Where a panelboard has no breakers, its front opening is closed by panels. This one covers two empty rows.

- Datum: middle of the opening's width, on the line of the two fixing points; z = 0 is the front of the tabs that carry the panel.
- The tabs have #10-32 threads at x = ±203 mm, y = 0. They reach from y = -12 to 12 mm. Above and below them, 20 mm of depth is free.
- The two rows run from y = -17.5 to 52.5 mm. Other panels cover the rows beyond.
- The side trims' lips come down at x = ±217 to ±219 mm and end at z = 1.5 mm. They have to hold the panel's ends down.
- Live bars lie behind. No 12 mm finger may get past, even while a hand presses on the middle with 100 N.
- The panel must be earthed through its screws.
- Dry hall, 40 °C; 3,000 a year.

A hand on the middle of this panel decides its shape. Between the screws it spans 406 mm, so 100 N gives 100 x 406 / 4 = 10,150 N·mm. A flat 1.5 mm plate would sag about 34 mm and open a gap wide enough for a finger.

I therefore fold both long edges back, to 12 mm over all. The section's second moment rises from 20 to about 1,180 mm⁴. The sag falls to about 0.6 mm, and the stress is 10,150 x 9.9 / 1,180 = 85 MPa. The folds run above and below the tabs, where there is depth for them.

The sheet is 1.5 mm thick because that just fills the space under the trims' lips. At 449 mm long, the panel reaches 5.5 mm beyond each lip. It stops 0.3 mm short of the row lines, which leaves narrow seams.

The material is DC01, powder-coated. At 3,000 a year I laser-cut and fold it and save the cost of a die. Two 5.6 mm holes pass the screws.

The screws also earth the panel, since live bars lie behind it. Powder all over would insulate it from them and from the tabs, so a spot 12 mm across round each hole, on the front, is masked from the powder. There the screws' 10.3 mm heads bear on bare steel, even when they sit 0.4 mm off centre in their holes. A bare rim about 0.85 mm wide stays in sight round each head, which a dry hall allows.

The model, in build123d:

```python
"""Two-row filler."""

import math
from build123d import *

SIDES = (1, -1)
ROW = 35  # pole pitch, the unit of the breaker space
CLEAR_10 = 5.6
SEAM = 0.3
PLATE_T = 1.5
FILLER_R = 1
FILLER_SCREW_X = 203
FILLER_X, FILLER_FLANGE = 224.5, 12


class Strip(BaseSketchObject):
    """The section of bent sheet: t thick about a centre line through points, with inner radius r."""

    def __init__(self, points, t, r=None, mode=Mode.ADD):
        points, edges, ends = [Vector(p) for p in points], [], []
        ways = [(b - a).normalized() for a, b in zip(points, points[1:])]
        for side in SIDES:
            across = [Vector(-w.Y, w.X) * (side * t / 2) for w in ways]
            at = points[0] + across[0]
            for k, corner in enumerate(points[1:-1]):
                setback = ((r or t) + t / 2) * math.tan(math.radians(ways[k].get_angle(ways[k + 1])) / 2)
                start, end = corner - ways[k] * setback + across[k], corner + ways[k + 1] * setback + across[k + 1]
                edges += [Edge.make_line(at, start), Edge.make_tangent_arc(start, ways[k], end)]
                at = end
            edges.append(Edge.make_line(at, points[-1] + across[-1]))
            ends.append((points[0] + across[0], points[-1] + across[-1]))
        face = Face(Wire.combine(edges + [Edge.make_line(a, b) for a, b in zip(*ends)])[0])
        super().__init__(face if face.normal_at().Z > 0 else -face, mode=mode)


def both_sides(points):
    return [(s * x, y) for s in SIDES for x, y in points]


y0 = -ROW / 2
y1 = 1.5 * ROW
screws = [(FILLER_SCREW_X, 0)]
hole = CLEAR_10  # round each, a spot 12 across on the front is masked from the powder: the screws earth the panel

a, b, mid = y0 + SEAM + PLATE_T / 2, y1 - SEAM - PLATE_T / 2, PLATE_T / 2
with BuildPart() as plate:
    with BuildSketch(Plane.YZ):
        Strip([(a, PLATE_T - FILLER_FLANGE), (a, mid), (b, mid), (b, PLATE_T - FILLER_FLANGE)], PLATE_T, FILLER_R)
    extrude(amount=FILLER_X, both=True)
    with Locations(both_sides(screws)):
        Hole(hole / 2)

result = plate.part
```
